Lid over the electronics of a restaurant robot, beneath its lowest tray. Datum: floor midway between the wheels, x forward, z up.

Four 12 mm pillars with M4 threads end at z 339, at (±135, ±182). The tray's carrier, underside z 342, is screwed down onto them through the lid; each point passes up to 160 N, with 10 kg in one corner of the tray. Wiring below reaches z 315.

Uprights stand on both sides, inner faces at y ±213, ahead of x −128. Behind that the lid may widen to y ±225.5. At the rear it meets a skirt whose edge is at z 232, rising to z 291 towards the sides; stay ahead of x −260. In front, another shell's top begins at x 158, at z 324, and falls 1 degree forward.

Soup and drinks will land on it and must run off over that front shell. Seals available: 3 mm foam, to be squeezed to 2. It must come off without touching the uprights. Yearly need 2,000.

Liquid decides this shape. The whole top is a roof that falls 1 degree forward, 5 mm above the line of the front shell, so that its front edge can lap 14 mm over that shell. Underneath, a 2 mm gap remains for the squeezed foam. Along each upright a kerb, 6 mm high, stands 2 mm off the upright's face for the same foam.

The roof runs back to x −243 at full width, and only there turns down at the sides and back. A shorter one, from x −121, misses the need: from a crest at x −138 the top behind it falls 0.3 mm forward, over 17 mm, to the roof's foot, which dams it, and behind the crest soup runs down the back, over the open 0.5 mm seam at the skirt. At its rear edge the roof lies at z 336, over 5 mm under the carrier.

Kerbs and foam run back to x −128. If they end at x −112, the last 16 mm of the 0.5 mm slit beside each upright lie open, and soup can seep in to the electronics. From x −128 a 3 mm kerb turns out to the lid's edge and follows it round the back. Outside it only a steep edge is left, under 10 mm wide from above; a splash there still runs down the back. Across the back of each upright a 0.5 mm slit, 13 mm long, has no foam: the kerb keeps the lid's soup out of it, but not what runs down the upright.

The four tray points are hollow cones that rise to z 342, about 12 mm above the roof in front and 7.6 mm at the back, so their 5.5 mm holes stay above a spill. Their 3 mm tops are clamped between carrier and pillar, and the tray's load passes straight through. The hollow is 14 mm wide at the top, for the 12 mm pillar.

Ahead of x −128 the lid is 425 mm wide, so it lifts out between the uprights; behind, it widens and turns down to the skirt. Five cross ribs stiffen the roof and end above the wiring.

Injection-moulded ABS, 3 mm thick, forms cones, kerbs and ribs in one piece, drawn upward.

The model, in CadQuery:

```python
"""Base cover."""

import math
import cadquery as cq

WALL, SEAM = 3, 0.5  # moulded shells, and the gap between two of them
CORNER_R = WALL / 2
SMALL_R = WALL / 3
RIM_Y, BAY_Y = 226, 213  # rim of a side panel; face of an inner cover
PANEL_RIM = [(-203, 22, 50), (182, 22, 50), (219, 300, 250), (-35, 1120, 75), (-243, 1172, 28), (-88, 368, 110), (-217, 262, 90), (-212, 130, 400)]
BASE_TOP = 327
FALL = math.tan(math.radians(1))
BASE_CROWN = [(-243, 22, 25), (246, 22, 22), (258, 190, 400), (252, BASE_TOP - 252 * FALL, 50), (-170, BASE_TOP + 170 * FALL, 90), (-248, 265, 70), (-253, 150, 400)]  # on the centre line
BASE_EDGE = [*PANEL_RIM[:2], (214, 266, 250), (210, BASE_TOP - 210 * FALL, 10), (-138, BASE_TOP + 138 * FALL, 25), *PANEL_RIM[6:]]  # at the side panels
BASE_STATIONS, FULL_FRONT, FULL_REAR = (0, 60, 115, 160, 197, 228), 5, 3  # sections along y; how square the front and rear are from above
BASE_Y = RIM_Y - SEAM
TOP_SEAM_X, TOP_LAP, KERB_X, KERB_H, BACK_KERB_H = 158, 14, -128, 6, 3  # under the lowest tray the base cover laps over the front cover, and has a kerb on each side and a lower one round the back
REAR_SEAM = [(-209, 232, 55), (209, 232, 55), (219, 291), (240, 291), (240, 400), (-240, 400), (-240, 291), (-219, 291)]  # (y, z): black above, white below; its sides lean, so that the mould shuts off on them
TRAY_LOW = 360
PILLAR_X, RAIL_Y, TRAY_SEAT = 135, 182, 6  # the tray's pads lie this far under the mat's face
PILLARS = [(x, y) for x in (-PILLAR_X, PILLAR_X) for y in (-RAIL_Y, RAIL_Y)]
RAIL_H = 12
SEAT_Z = TRAY_LOW - TRAY_SEAT - RAIL_H
GASKET_T = 3
GASKET_GAP = GASKET_T * 2 / 3
CLEAR = {3: 3.4, 4: 4.5, 5: 5.5, 6: 6.6}  # ISO 273 clearance holes
Z = cq.Vector(0, 0, 1)
SIDES = (1, -1)  # left, right
TOP = cq.Location((0, 0, BASE_TOP), (0, 1, 0), math.degrees(math.atan(FALL)))


def level(z):
    return cq.Plane.named("XY", (0, 0, z))


def side(y):
    return cq.Plane.named("XZ", (0, y, 0))


def across(x):
    return cq.Plane.named("YZ", (x, 0, 0))


def outline(plane, corners, inset=0.0):
    """Face: a polygon with round corners (u, v, radius), given anticlockwise and moved inward by inset."""
    spots, turns = [cq.Vector(*c[:2]) for c in corners], []
    for k, spot in enumerate(spots):
        a, b = (spot - spots[k - 1]).normalized(), (spots[(k + 1) % len(spots)] - spot).normalized()
        turn = math.atan2(a.cross(b).z, a.dot(b))
        left = Z.cross(a + b).normalized()
        spot = spot + left * (inset / math.cos(turn / 2))
        if len(corners[k]) < 3 or abs(turn) < 1e-9:
            turns.append([spot])
            continue
        r = max(corners[k][2] - math.copysign(1, turn) * inset, 0.5)
        run = r * abs(math.tan(turn / 2))
        turns.append([spot - a * run, spot + left * math.copysign(r / math.cos(turn / 2) - r, turn), spot + b * run])
    path = cq.Workplane(plane).moveTo(turns[0][0].x, turns[0][0].y)
    for points, following in zip(turns, turns[1:] + turns[:1]):
        if len(points) == 3:
            path = path.threePointArc(points[1], points[2])
        path = path.lineTo(following[0].x, following[0].y)
    return cq.Face.makeFromWires(path.close().val())


def both_sides(half):
    """Corners of a shape that is symmetric about its first axis, from those below it."""
    return half + [(u, -v, *r) for u, v, *r in reversed(half)]


def blend(first, second, share):
    return [tuple(a + (b - a) * share for a, b in zip(p, q)) for p, q in zip(first, second)]


def block(x0, x1, y0, y1, z0, z1):
    corner = (min(x0, x1), min(y0, y1), min(z0, z1))
    return cq.Workplane("XY", origin=corner).box(abs(x1 - x0), abs(y1 - y0), abs(z1 - z0), centered=False)


def rib(a, b, way, height, tip=1.5):
    """A rib whose free edge runs from a to b; it thickens by 0.75 degrees a side along way."""
    a, b, root = cq.Vector(*a), cq.Vector(*b), tip / 2 + height * math.tan(math.radians(0.75))
    return (
        cq.Workplane(cq.Plane(a, way, b - a))
        .polyline([(0, -tip / 2), (height, -root), (height, root), (0, tip / 2)])
        .close()
        .extrude((b - a).Length)
        .val()
    )


def pair(half, middle=0):
    return (middle - half, middle + half)


def base_body(wall=0.0):
    sections = []
    for y in sorted({s * y for y in BASE_STATIONS for s in SIDES}):
        front, rear = (blend(BASE_CROWN, BASE_EDGE, abs(y / RIM_Y) ** n) for n in (FULL_FRONT, FULL_REAR))
        sections.append(outline(side(y), [f if f[0] > 0 else r for f, r in zip(front, rear)], wall).outerWire())
    return cq.Workplane(obj=cq.Solid.makeLoft(sections))


COVER_HEEL = -128


def tray_seats(wall=0.0):
    r, length = 10 - wall, 24 + wall
    far = r + length * math.tan(math.radians(6))
    return cq.Workplane("XY").newObject(
        [cq.Solid.makeCone(r, far, length, cq.Vector(x, y, SEAT_Z - wall), cq.Vector(0, 0, -1)) for x, y in PILLARS]
    )


ROOF_Y, ROOF_H, LAP_X = 224, GASKET_GAP + WALL, TOP_SEAM_X + TOP_LAP
ROOF = both_sides([(-243, -60, 300), (-231, -160, 100), (-214, -203, 25), (-164, -ROOF_Y, 20), (LAP_X + 25, -ROOF_Y, 10)])  # from above: it reaches back to the skirt, so that spills within its kerbs run off over the front cover


def roof(low, high, inset=0.0, draft=1):
    """The roof's outline, drawn up between two heights over the base's top; it narrows upward by its draft."""
    spread = (high - low) * math.tan(math.radians(draft))
    wires = [outline(level(z), ROOF, edge).moved(TOP).outerWire() for z, edge in ((low, inset - spread), (high, inset))]
    return cq.Workplane(obj=cq.Solid.makeLoft(wires, True))


def top_body(wall=0.0):
    body = roof(-100, ROOF_H - wall, wall)  # its sides and back end inside the base
    if wall:
        body = body.faces(">Z").edges().fillet(CORNER_R)  # inside, where the roof turns down
    return body.union(base_body(wall)).union(tray_seats(wall))


def from_pillar(edge):
    """Distance of an edge's middle from the axis of the nearest pillar."""
    middle = edge.positionAt(0.5)
    return min(math.hypot(middle.x - x, middle.y - y) for x, y in PILLARS)


def make_base_cover():
    cover = (
        top_body()
        .intersect(block(-300, LAP_X, -BASE_Y, BASE_Y, 200, 400))
        .intersect(cq.Workplane(obj=cq.Solid.extrudeLinear(outline(across(-300), REAR_SEAM, SEAM), cq.Vector(600, 0, 0))))
        .cut(top_body(WALL))
    )
    for s in SIDES:
        cover = cover.cut(block(COVER_HEEL - SEAM, 300, s * (BAY_Y - SEAM), s * 240, 300, 400))  # it lifts out between the uprights, and bares the boards and the fuse
    for y in pair(BAY_Y - GASKET_GAP - 0.8):
        kerb = rib((KERB_X - 3, y, ROOF_H + KERB_H), (LAP_X - 1, y, ROOF_H + KERB_H), (0, 0, -1), KERB_H + 1)
        cover = cover.union(kerb.moved(TOP))
    turn, top = KERB_X - 1.7, ROOF_H + BACK_KERB_H  # behind the uprights a lower kerb turns out to the edge
    for s in SIDES:
        kerb = rib((turn, s * (BAY_Y - GASKET_GAP - 0.8), top), (turn, s * (ROOF_Y - 1.2), top), (0, 0, -1), BACK_KERB_H + 1)
        cover = cover.union(kerb.moved(TOP))
    back_kerb = roof(ROOF_H - 1, top, 0.4).cut(roof(ROOF_H - 2, top + 1, 2, -1)).cut(block(turn, turn + 440, -240, 240, 300, 400))
    cover = cover.union(back_kerb)  # and follows it round the back
    for x in (-188, -104, -20, 64, 150):
        cover = cover.union(rib((x, -170, 320 - x * FALL), (x, 170, 320 - x * FALL), (0, 0, 1), 10))
    # the inside corners of the tray seats: under their tops, and round their feet on the roof
    cover = (
        cover.edges("not %LINE")
        .filter(lambda e: 5 < from_pillar(e) < 7.4 or 10.4 < from_pillar(e) < 13)
        .fillet(SMALL_R)
    )
    return cover.copyWorkplane(cq.Workplane("XY", origin=(0, 0, SEAT_Z))).pushPoints(PILLARS).hole(CLEAR[5], WALL)


result = make_base_cover()
```
